- Body of a three-pole signal socket, JST GH pattern, soldered upright on a robot joint's driver board.
- Datum: socket centre on the board's top face; x across the socket, y along the row of contacts.
- Contacts: three blades, 0.6 × 0.2, at x = −0.8 and 1.25 mm pitch, up to z = 3.25; solder tails leave toward −x on the board.
- Mating plug: nose 5.5 mm long in y, from x = −1.7 to 0.4, with four grooves in its +x side; latch 3.5 wide, from x = 0.75 to 1.75.
- An equal socket stands 6.7 mm away in x. The cover's window is 8.4 mm wide, its outer face at z = 6.4.
- Passes through reflow soldering, near 260 °C.
- 3,000 a year, two in each joint.

Reflow heat rules out common nylons, which soften or blister; PA9T keeps its shape and still fills thin walls. Injection moulding suits it, since the openings run straight up.

The body is 4.25 × 7 × 4.05 mm. It leaves 0.7 mm to each side of the window, 2.45 mm to the next socket, and sits 2.35 mm under the cover's face, where it is sheltered. The pocket is 3.25 mm deep, over a 0.8 mm floor that holds the three blades. Pocket and latch slot are 5.6 × 2.2 and 3.6 × 1.1 mm, 0.05 mm larger than the plug's nose and latch on every side; at exactly the plug's size, without play, the plug would jam or not go in. The play thins the wall between them from 0.35 to 0.25 mm, and the one outside the slot to 0.325 mm.

Four small ribs, 0.4 mm wide, enter the plug's grooves; a reversed plug turns its plain side to them and stops. The pocket's closed ends keep the plug from going in shifted by one pole, which the ribs alone would let pass, as they have the contacts' pitch. The latch has its own slot on the +x side, behind a wall of just over 0.3 mm. Two small square pockets beside the latch slot thin the corners.

The part in CadQuery (millimetres):

```python
"""Bus socket. Its latch side is +x."""

import cadquery as cq

GH_SIZE, GH_PITCH = (4.25, 7, 4.05), 1.25  # JST GH, three poles: deep, wide, high
PLUG_PLAY = 0.05  # on every side of the plug's nose and latch
UP = (True, True, False)


def contact_blades(poles, pitch, x, height):
    blades = (
        cq.Workplane("XY", origin=(x, 0, 0))
        .rarray(1, pitch, 1, poles)
        .box(0.6, 0.2, height - 0.8, centered=UP)
    )
    tails = (
        cq.Workplane("XY", origin=(x - 2, 0, 0))
        .rarray(1, pitch, 1, poles)
        .box(2, 0.2, 0.2, centered=(False, True, False))  # solder tail
    )
    return blades.union(tails)


def make_bus_contacts():
    return contact_blades(3, GH_PITCH, -0.8, GH_SIZE[2])


depth, width, height = GH_SIZE
floor = cq.Workplane("XY", origin=(0, 0, 0.8))

ribs = (
    floor.center(0.25, 0)
    .rarray(1, GH_PITCH, 1, 4)
    .rect(0.8, 0.4)
    .extrude(height - 0.8)  # guide ribs
)
nose = (
    floor.center(-0.65, 0)
    .rect(2.1 + 2 * PLUG_PLAY, width - 1.5 + 2 * PLUG_PLAY)
    .extrude(height - 0.8)
    .cut(ribs)
)
latch = (
    cq.Workplane("XY", origin=(1.25, 0, 0.8))
    .rect(1 + 2 * PLUG_PLAY, width / 2 + 2 * PLUG_PLAY)  # latch slot
    .extrude(height - 0.8)
)
pockets = (
    cq.Workplane("XY", origin=(1.25, 0, 0.8))
    .rarray(1, width - 1.8, 1, 2)
    .rect(0.7, 0.7)
    .extrude(height - 0.8)
)

socket = (
    cq.Workplane("XY")
    .box(depth, width, height, centered=UP)
    .cut(nose)
    .cut(latch)
    .cut(pockets)
    .cut(make_bus_contacts())
)

result = socket
```
